Fitters set a robot's waist to zero by dropping a 6 mm ground pin through a reamed hole in the turret rim. The hole is hard to find on a cream-painted casting, and its mouth gets knocked by tools. I want a small piece that shows where it is and protects the edge.

The hole comes up in the middle of a machined flat, 26 mm in diameter and sunk into the rim. Two M3 threads lie 7.5 mm either side of the hole's centre. The pin must pass freely, as the reamed hole alone guides it. There is no load apart from knocks. The place is indoors, with oily dust. One per robot, 300 robots a year.

This is a guard and a marker, so a flat tab is enough: 3 mm S235, laser-cut, tumbled and blackened to stand out against cream paint.

It measures 24 by 12 mm with 3 mm corners. Its farthest point is then 12.5 mm from the centre, and it lies inside the 26 mm flat without touching the wall.

The middle hole is 6.6 mm. The pin has 0.3 mm all round, so the tab can't steer it, and a knock lands on the tab instead of on the reamed edge. The two screw holes are 3.4 mm at 7.5 either side, which leaves 2.5 mm of metal between holes. M3 heads of 5.5 mm stay 1.75 mm clear of the pin.

The model, in CadQuery:

```python
"""Turret mark."""

import cadquery as cq

GAUGE_PIN = 6
PLATE = 3

METRIC = {3: (0.5, 3.4, 5.5, 2.5), 4: (0.7, 4.5, 7, 3), 5: (0.8, 5.5, 8.5, 4), 6: (1, 6.6, 10, 5), 8: (1.25, 9, 13, 6),
          10: (1.5, 11, 16, 8), 12: (1.75, 13.5, 18, 10), 16: (2, 18, 24, 14)}

TURRET_MARK_BOLTS = [(-7.5, 0), (7.5, 0)]


def turret_mark_blank():
    """A tab that marks and guards the mouth of the waist's gauge hole."""
    return (
        cq.Workplane("XY")
        .rect(24, 12)
        .extrude(PLATE)
        .edges("|Z")
        .fillet(3)
        .faces(">Z")
        .workplane(origin=(0, 0, PLATE))
        .hole(METRIC[GAUGE_PIN][1])
        .faces(">Z")
        .workplane(origin=(0, 0, PLATE))
        .pushPoints(TURRET_MARK_BOLTS)
        .hole(METRIC[3][1])
    )


result = turret_mark_blank()
```
